In an artificial hand, a sliding nut opens and shuts the little finger through a rigid bar between two parallel 2.5 mm steel pins, 32.5 mm apart. The bar pushes as well as pulls, with up to 105 N if this finger alone meets an object, and it rocks on both pins at every grip, 300,000 times in all. On the finger's side it runs in a slot 2.6 mm wide, which gives its end 6.3 mm across and its middle 4.3 mm. There is little chance to grease it once a glove covers the hand. The yearly number is 150.

Hard phosphor bronze runs directly on the steel pins, so the eyes need no bushes. The shape is flat: it is cut from 2 mm sheet by laser, and the eyes are then reamed.

Two millimetres of thickness leave 0.6 mm of side play in the slot. The eyes are 5.5 mm across with 2.55 mm holes, 0.05 mm over the pins. The weakest section, beside a hole, is (5.5 - 2.55) x 2 = 5.9 mm², so 105 N gives 18 MPa. Pressure on the pin is 105 / (2.5 x 2) = 21 MPa.

The bar between the eyes is 3.5 mm wide, which keeps 0.4 mm free on each side. Pushed, it would buckle only above 2,000 N. Radii of 2 mm lead from bar to eye, where a sharp corner would start a crack.

CAD program (FreeCAD, mm):

```python
"""Little link."""

import math

import FreeCAD as App
import Part
from FreeCAD import Vector

LINK_THICK = 2
LINK_WIDTH = 3.5
LINK_EYE = 5.5
LINK_HOLE = 2.55
LINK_LENGTHS = {"coupling": 35, "finger": 37, "little": 32.5, "thumb": 25}
LINK_FILLET = 2


def holes(d, zs, spots=((0, 0),)):
    return [Part.makeCylinder(d / 2, zs[1] - zs[0], Vector(x, y, zs[0])) for x, y in spots]


def link_outline(length):
    r = LINK_EYE / 2
    w = LINK_WIDTH / 2
    f = LINK_FILLET
    # centre of the fillet between eye and bar, and its direction from the eye
    fy = w + f
    fx = math.sqrt((r + f) ** 2 - fy ** 2)
    a = math.degrees(math.atan2(fy, fx))

    def arc(radius, x, y, start, end):
        return Part.makeCircle(radius, Vector(x, y, 0), Vector(0, 0, 1), start, end)

    edges = [
        arc(r, 0, 0, a, 360 - a),
        arc(f, fx, -fy, 90, 180 - a),
        Part.makeLine(Vector(fx, -w, 0), Vector(length - fx, -w, 0)),
        arc(f, length - fx, -fy, a, 90),
        arc(r, length, 0, a - 180, 180 - a),
        arc(f, length - fx, fy, 270, 360 - a),
        Part.makeLine(Vector(length - fx, w, 0), Vector(fx, w, 0)),
        arc(f, fx, fy, 180 + a, 270),
    ]
    return Part.Face(Part.Wire(edges))


kind = "little"

bar = link_outline(LINK_LENGTHS[kind]).extrude(Vector(0, 0, LINK_THICK))
bar = bar.cut(holes(LINK_HOLE, (0, LINK_THICK), [(0, 0), (LINK_LENGTHS[kind], 0)]))

result = bar
Part.show(result)
```
